The plate that carries the tool on a guided air cylinder. Datum: tool face (z = 0) and cylinder axis; 60 x 60 mm are free, and 15 mm of depth: retracted, the cylinder's front cap stands at z = 16, and the end buffer gives up to 1 mm.

- Tool: 17 H9 register on the axis; two M5 and two 5 H8 dowel holes on a 28 mm circle, dowels on the guide rods' diagonal.
- Behind: a 12 mm piston rod butts on the axis, held by an M6x16 screw (head 4 mm high) with a 12 x 1.6 washer. Clamping force 8 kN.
- Two 6 mm guide rods at (16, 16) and (-16, -16), held by M4x10 screws with heads 7.6 x 2.2 mm. They stop the tool turning under 0.5 N m.
- At the other two corners of that square, an M4 bolt with a 7 mm head must pass through.
- No screw may stand proud.
- Knock along the axis 3 kN; tool 3 kg.
- 5,000 a year.

Three rods meet this plate, and only two should locate it. The guide rods stand in 6 H8 seats, 4 mm deep, which take their side load. The piston rod butts on the flat back, and its screw has a loose 6.6 mm hole, so the rod finds its own place and doesn't bind.

The plate is 10 mm of 6061-T6, sliced from a solid profile and milled. The 17 mm register is 6.5 mm deep and swallows washer and screw head. The 3.5 mm web below carries the knock: 6 x 3,000 x 2.5 / (37.7 x 3.5²) is about 97 MPa in bending at the washer's edge. Under the washer the clamping pressure is 8,000 / 79 = 101 MPa.

The screw head lies 0.9 mm below the face, so a tool with a deeper centring boss needs it hollow.

Guide screws sink into 8 mm counterbores. Two 9 mm holes at the free corners pass the M4 bolts.

The part in CadQuery (millimetres):

```python
"""Yoke. z = 0 is the tool face."""

import math
import cadquery as cq

GUIDE_NOMINAL = 6
CORNER_PITCH = 32  # the square of guide rods and M4 bolts
CORNER = CORNER_PITCH / 2
GUIDE_CORNERS = [(CORNER, CORNER), (-CORNER, -CORNER)]
SCREW_CORNERS = [(-CORNER, CORNER), (CORNER, -CORNER)]
EDGE_BREAK = 0.3
LEAD_IN = 0.5
CAP_SIDE = 49.6
SLOT_PITCH = 9  # the profile's slots; they hold nothing in this plate
SLOT_MOUTH = 5.4
SLOT_WIDTH = 6.5
SLOT_FLOOR = 20  # from the axis
SLOT_SHOULDER = 23.2
SLOT_LIP = 23.9
PROFILE_RADIUS = 0.4
M5 = (5, 0.8, 4.2)
YOKE_THICKNESS = 10
YOKE_FLAT = 24.5  # from the axis, where the pad is milled off
YOKE_RECESS_D, YOKE_RECESS_DEPTH = 17, 6.5  # 17 H9 centres the tool
YOKE_SCREW_HOLE = 6.6  # lets the piston rod find its own place on the yoke's flat back
GUIDE_HEAD_D, GUIDE_HEAD_DEPTH = 8, 2.5
GUIDE_SCREW_HOLE = 4.3
ACCESS_D = 9  # passes an M4 bolt with its 7 mm head
TOOL_CIRCLE = 28
TOOL_DOWEL = 5  # 5 H8
TOOL_OFFSET = TOOL_CIRCLE / 2 * math.cos(math.radians(45))
TOOL_THREADS = [(-TOOL_OFFSET, TOOL_OFFSET), (TOOL_OFFSET, -TOOL_OFFSET)]
TOOL_DOWELS = [(TOOL_OFFSET, TOOL_OFFSET), (-TOOL_OFFSET, -TOOL_OFFSET)]
GUIDE_SEAT_DEPTH = 4  # 6 H8: the seats locate the guide rods and take their side load


def slot_pair():
    """The room of the two slots on the +Y side."""
    half = CAP_SIDE / 2
    flank = [(SLOT_MOUTH / 2, half), (SLOT_MOUTH / 2, SLOT_LIP), (SLOT_WIDTH / 2, SLOT_SHOULDER), (SLOT_WIDTH / 2, SLOT_FLOOR)]
    outline = flank + [(-u, v) for u, v in reversed(flank)]
    slot = cq.Workplane("XY").polyline(outline).close().extrude(YOKE_THICKNESS)
    return slot.translate((SLOT_PITCH / 2, 0, 0)).union(slot.translate((-SLOT_PITCH / 2, 0, 0)))


front = cq.Workplane("XY")
back = cq.Workplane("XY", origin=(0, 0, YOKE_THICKNESS))

# the profile: slots on three sides, a milled flat on the fourth
yoke = (
    cq.Workplane("XY")
    .box(CAP_SIDE, CAP_SIDE, YOKE_THICKNESS, centered=(True, True, False))
    .edges("|Z")
    .fillet(CAP_SIDE / 2 - CORNER)
)
for angle in (0, 180, -90):
    yoke = yoke.cut(slot_pair().rotate((0, 0, 0), (0, 0, 1), angle))
yoke = (
    yoke.edges("|Z")
    .filter(lambda e: min(abs(e.Center().x), abs(e.Center().y)) < SLOT_PITCH)
    .fillet(PROFILE_RADIUS)
)
milled = (
    cq.Workplane("XY")
    .box(CAP_SIDE, CAP_SIDE, YOKE_THICKNESS, centered=(False, True, False))
    .translate((-YOKE_FLAT - CAP_SIDE, 0, 0))
)
yoke = yoke.cut(milled)

# the guide rods' seats and screw heads, and the through holes, broken at both mouths
yoke = (
    yoke.copyWorkplane(back)
    .pushPoints(GUIDE_CORNERS)
    .cboreHole(GUIDE_SCREW_HOLE, GUIDE_NOMINAL, GUIDE_SEAT_DEPTH)
    .copyWorkplane(front)
    .pushPoints(GUIDE_CORNERS)
    .circle(GUIDE_HEAD_D / 2)
    .cutBlind(GUIDE_HEAD_DEPTH)
    .copyWorkplane(back)
    .pushPoints(SCREW_CORNERS)
    .hole(ACCESS_D)
    .copyWorkplane(back)
    .pushPoints(TOOL_THREADS)
    .hole(M5[0])
    .copyWorkplane(back)
    .pushPoints(TOOL_DOWELS)
    .hole(TOOL_DOWEL)
    .faces("<Z or >Z")
    .edges("%CIRCLE")
    .filter(lambda e: e.IsClosed())
    .chamfer(EDGE_BREAK)
)

# the tool's recess and the piston rod's screw hole
yoke = (
    yoke.copyWorkplane(front)
    .circle(YOKE_RECESS_D / 2)
    .cutBlind(YOKE_RECESS_DEPTH)
    .faces("<Z")
    .edges(cq.selectors.NearestToPointSelector((0, 0, 0)))
    .chamfer(LEAD_IN)
    .copyWorkplane(back)
    .pushPoints([(0, 0)])
    .hole(YOKE_SCREW_HOLE)
)

result = yoke
```
